Along one side of a feed line, a second beam runs above the first, and this part holds it there. Both beams are 250 mm wide and 200 mm high, with 5 mm walls and 10 mm outer corner radii. The gap between them is 220 mm. The upper beam is 5.6 m long, weighs about 190 kg and rests on two of these parts. Cross bearers lie on the lower beam every 750 mm. They are 80 mm wide, which leaves 670 mm between neighbours. Everything is welded into one module and painted. The yearly need is 48.

Strength hardly matters here: even the whole beam's 1.9 kN on one riser is under 1 MPa. What counts is a broad, square seat that needs little work. A 220 mm length of S355 hollow section, 200 × 300 × 5, gives that with two saw cuts.

The 300 mm side lies along the beams, so that two risers hold the upper beam steady, and it fits well between the bearers. The 200 mm side lies across. The beam's flat is 230 mm wide between its rounded corners, which leaves 15 mm on each side for a fillet weld. The wall matches the beams' 5 mm, so the welds join equal thicknesses.

Once both ends are welded the riser is a closed box. A 15 mm hole, 60 mm above the lower end, lets the hot air out.

The part in FreeCAD (millimetres):

```python
"""Line riser."""

import FreeCAD as App
import Part
from FreeCAD import Vector

RIGHT = Vector(1, 0, 0)
VENT = 30  # vents of closed sections
LINE_LEG = (200, 300, 5)
LINE_RISER_H = 220


def rounded_box(width, depth, height, radius):
    """A box centred on the z axis, with rounded upright edges."""
    box = Part.makeBox(width, depth, height, Vector(-width / 2, -depth / 2, 0))
    upright = [e for e in box.Edges if e.BoundBox.ZLength > height / 2]
    return box.makeFillet(radius, upright)


def hollow(section, height):
    """A cold-formed hollow section, EN 10219."""
    width, depth, wall = section
    outer = rounded_box(width, depth, height, 2 * wall)
    inner = rounded_box(width - 2 * wall, depth - 2 * wall, height, wall)
    return outer.cut(inner)


height = LINE_RISER_H
width, depth, wall = LINE_LEG

part = hollow(LINE_LEG, height)
# the vent goes through the +x wall only
vent = Part.makeCylinder(VENT / 4, 3 * wall, Vector(width / 2 - 2 * wall, 0, 60), RIGHT)

result = part.cut(vent)
Part.show(result)
```
